- Holds a 10.5 kg battery down in its tray on a rough-terrain vehicle.
- The battery is 131 wide along the line through the tie rods. Cases from 150 to 175 high must fit.
- Two upright M6 tie rods stand 80 each side of the battery's centre line. Each takes a washer and locknut on top.
- A soft pad, 22 wide and 120 long, lies between this part and the battery lid, squeezed to 4 thick.
- Room: an insulated terminal cover starts 32 to one side of the line through the rods. Frame posts begin 137 from the centre line. In the vehicle's front half the battery's plus cable crosses over this part, its underside 23 above the lid.
- Load: 5 g jolts lift the battery with 515 N.
- Damp surroundings, some acid mist.
- Yearly need: 60.

The battery pushes up over the 120 mm pad while the rods hold the ends 160 mm apart. The bending moment in the middle is 515 × (40 − 15) = 12.9 N m.

A flat strip 30 × 2 mm would see about 645 MPa and yield. Folding the same sheet into a channel with 12 mm legs brings that to about 93 MPa in S355. Laser cutting and two bends need no tooling.

The legs point up. The flat back then lies on the pad, and the washers and nuts sit between the legs with 26 mm of clear width. The back is flat over 22 mm between the bends, which is the pad's width. The legs end 4 + 12 = 16 mm above the lid, 7 mm below the plus cable.

Two 6.6 mm holes at 80 mm each side pass the rods. The strap slides along them to suit the case height. It is 182 mm long, which leaves 11 mm beyond each hole's centre and 7.7 mm beyond its edge. Powder coating keeps the damp off.

The part in CadQuery (millimetres):

```python
"""Battery strap. Drawn down on two tie rods, it clamps any case from 150 to 175 high."""

import cadquery as cq

SIDES = (-1, 1)
STRAP_Y = 80
HOLD_DOWN_W = 30
STRAP_LEG = 12
STRAP_T = 2

CLEAR = {3: 3.4, 4: 4.5, 5: 5.5, 6: 6.6, 8: 9, 10: 11}  # clearance holes

ends = (-STRAP_Y - 11, STRAP_Y + 11)
width = HOLD_DOWN_W
leg = STRAP_LEG
t = STRAP_T
holes = [(side * STRAP_Y, 0) for side in SIDES]

length = ends[1] - ends[0]
channel = (
    cq.Workplane("XY")
    .box(length, width - 2 * t, leg - t, centered=(True, True, False))
    .faces("<Z")
    .edges("|X")
    .fillet(t)
    .translate((0, 0, t))
)

result = (
    cq.Workplane("XY")
    .box(length, width, leg, centered=(True, True, False))
    .faces("<Z")
    .edges("|X")
    .fillet(2 * t)
    .cut(channel)
    .cut(cq.Workplane("XY").pushPoints(holes).circle(CLEAR[6] / 2).extrude(leg))
)
```
